Front bumper of a round cleaning robot of 3.6 kg that drives at 0.35 m/s. It must yield to a touch, tell left from right, and centre itself. Sizes in mm from the body's centre (y forward) and the floor.

- Body behind: radius 154.5. Travel: 3 back, at least 2 sideways.
- Two fixed pins, 3.6 in diameter, at (±41, 146), topping out at z 36.3.
- Slots into the body, z 34 to 36.6: x 26.5 to 56.5 each side; y 18 to 33 at the flanks; 28 wide at the switches.
- Two springs, 6 in diameter, at x ±33, z 35.3, seated at y 124.6 and 14 long at rest; 3 N together when pushed in.
- Switch levers 31° off the nose each side, tips at radius 150.3.
- A fixed top panel of radius 161 starts at z 76.4.
- A separate infrared pane fills the front ±64° above z 58.
- A rim closes the foot at z 18.5, with ten 2.5 holes at radius 160.6, at 10.3, 27, 46.3, 65.7 and 84° each side.
- 30,000 a year.

Everything that guides this bumper enters the body through slots only 2.6 mm high, so I start there. Tongues 2 mm thick at z 34.3 to 36.3 reach inward, and the mould parts through them. The wall is 2.8 mm thick at that height and leans 0.55° both ways, so both halves release.

The front tongues have V-shaped windows for the pins. In the point the bumper is centred; a side knock slides up a 40° ramp or turns it about the far pin. A finger on each side stands 0.8 mm off its switch lever, so 3 mm of travel straight back presses it by about 1.8 mm.

A bump brings ½ × 3.6 × 0.35² = 0.22 J. From straight ahead, thickened pads beside the nose pass it to the body, sparing the pins. A knock to one side reaches the near switch first, so the switch's life must be tested. The top stops at z 76, so the pushed-in bumper slides under the panel. Ten bosses take the rim's screws. ABS is tough enough for daily knocks.

The model, in CadQuery:

```python
"""Bumper."""

import math
import cadquery as cq

DRAFT = 1.0
DEEP_DRAFT = 0.6
PIN_DRAFT = 0.55
SMALL_PILOT = 1.75
SMALL_BOSS_D = 4.8
ROOF_TOP = 76.4
FRONT_R = 154.5


def polar(r, angle, about=(0, 0)):
    return about[0] + r * math.cos(math.radians(angle)), about[1] + r * math.sin(math.radians(angle))


BUMPER_R, BUMPER_T, BUMPER_END, BUMPER_TRAVEL, BUMPER_TOP = 165, 2.8, 3.5, 3, ROOF_TOP - 0.4
RIM_Z = (15.5, 18.5)
RIM_SCREW_R = 160.6
RIM_SCREW_ANGLES = (10.3, 27, 46.3, 65.7, 84)
TONGUE_X, TONGUE_Y, TONGUE_Z, END_TONGUE_X, END_TONGUE_Y = (30, 53), 138.6, (34.3, 36.3), 146, (23, 29)
BUMPER_PARTING = sum(TONGUE_Z) / 2
BUFFER_X = (12, 28)
BUMPER_FLOAT = 3.2
STOP_PIN, STOP_PIN_D, CENTRING_ANGLE = (41, 146), 3.6, 40
BUMP_SWITCH_ANGLE = 31
FINGER_R = 151.1
FINGER_W = 20
BUMPER_SPRING_X = 33
BAND_Z = 58
BAND_ANGLE = 64
SIDES = (1, -1)  # right, left


def span(middle, width):
    return middle - width / 2, middle + width / 2


def block(xs, ys, zs):
    size = [high - low for low, high in (xs, ys, zs)]
    return cq.Workplane("XY").box(*size, centered=False).translate((xs[0], ys[0], zs[0]))


def disc(radius, zs, y=0):
    return cq.Workplane("XY", origin=(0, y, zs[0])).circle(radius).extrude(zs[1] - zs[0])


def pin(d, point, start, end, taper):
    """A round pin of diameter d at height start, narrowing on its way to height end."""
    height = abs(end - start)
    tip = d / 2 - height * math.tan(math.radians(taper))
    return cq.Solid.makeCone(d / 2, tip, height, cq.Vector(*point, start), cq.Vector(0, 0, end - start))


def rim_screws():
    return [polar(RIM_SCREW_R, 90 + side * angle) for angle in RIM_SCREW_ANGLES for side in SIDES]


def front_half(low, high):
    """Its rear face leans forward from the parting, both up and down."""
    lean = lambda z: abs(z - BUMPER_PARTING) * math.tan(math.radians(DEEP_DRAFT))
    rear = [(BUMPER_END + lean(z), z) for z in (low, BUMPER_PARTING, high)]
    return cq.Workplane("YZ").polyline(rear + [(200, high), (200, low)]).close().extrude(200, both=True)


def bumper_wall(low, high, inner=BUMPER_R - BUMPER_T):
    """Thickest at the parting."""
    lean = lambda z: abs(z - BUMPER_PARTING) * math.tan(math.radians(0.55))
    levels = [low, BUMPER_PARTING, high]
    points = [(BUMPER_R - lean(z), z) for z in levels] + [(inner + lean(z), z) for z in levels[::-1]]
    return cq.Workplane("XZ").polyline(points).close().revolve(360, (0, 0, 0), (0, 1, 0))


def band_pocket(half_angle, reach=400):
    """A sector whose drafted sides move its point forward on the way down."""
    points = [(0, 0), polar(reach, 90 - half_angle), (0, reach), polar(reach, 90 + half_angle)]
    outline = cq.Wire.makePolygon([cq.Vector(x, y, BUMPER_TOP) for x, y in points], close=True)
    depth = BUMPER_TOP - BAND_Z
    shift = depth * math.tan(math.radians(DRAFT)) / math.sin(math.radians(half_angle))
    return cq.Solid.extrudeLinear(outline, [], cq.Vector(0, shift, -depth))


def centring_window():
    """A stop pin rests in its point. Its ramps turn a knock from the side backward, and the springs centre the bumper again."""
    rise, depth = BUMPER_FLOAT * math.tan(math.radians(CENTRING_ANGLE)), BUMPER_TRAVEL + 0.6
    return (
        cq.Workplane("XY", origin=(*STOP_PIN, TONGUE_Z[0]))
        .polyline([(0, 0), (BUMPER_FLOAT, rise), (BUMPER_FLOAT, depth), (-BUMPER_FLOAT, depth), (-BUMPER_FLOAT, rise)])
        .close()
        .offset2D(STOP_PIN_D / 2 + 0.01)
        .extrude(TONGUE_Z[1] - TONGUE_Z[0])
    )


bumper = bumper_wall(RIM_Z[1], BUMPER_TOP).intersect(front_half(RIM_Z[1], BUMPER_TOP))
bumper = bumper.cut(band_pocket(BAND_ANGLE))
for point in rim_screws():
    bumper = bumper.union(pin(SMALL_BOSS_D, point, BUMPER_PARTING, RIM_Z[1], DEEP_DRAFT))

# tongues, which slide between chassis and shell
tongues = block(TONGUE_X, (TONGUE_Y, 200), TONGUE_Z)
tongues = tongues.union(block((END_TONGUE_X, 200), END_TONGUE_Y, TONGUE_Z))
spring_tab = block(span(BUMPER_SPRING_X, 4.8), (TONGUE_Y - 7, TONGUE_Y + 1), TONGUE_Z)
tongues = tongues.union(spring_tab.edges("|Z").fillet(0.8))  # its corners grip the spring
tongues = tongues.cut(centring_window())

# presses the switch of its own side
finger_rib_z = (BUMPER_PARTING - 2.6, TONGUE_Z[0])
finger_rib = block(span(0, FINGER_W), (FINGER_R, 200), finger_rib_z).cut(disc(FRONT_R + BUMPER_TRAVEL, finger_rib_z))
finger = block(span(0, FINGER_W), (FINGER_R, 200), TONGUE_Z).union(finger_rib)
tongues = tongues.union(finger.rotate((0, 0, 0), (0, 0, 1), -BUMP_SWITCH_ANGLE))

# takes a knock to the chassis
buffer_z = (BUMPER_PARTING - 2.6, BUMPER_PARTING)
buffer = block(BUFFER_X, (TONGUE_Y, 200), buffer_z).cut(disc(FRONT_R + 0.02, buffer_z, BUMPER_TRAVEL))
tongues = tongues.union(buffer)

tongues = tongues.intersect(disc(BUMPER_R - 1, (BUMPER_PARTING - 5, BUMPER_PARTING + 5)))
bumper = bumper.union(tongues).union(tongues.mirror("YZ"))

for point in rim_screws():
    bumper = bumper.cut(pin(SMALL_PILOT + 0.1, point, RIM_Z[1], BUMPER_PARTING - 2, PIN_DRAFT))

result = bumper
```
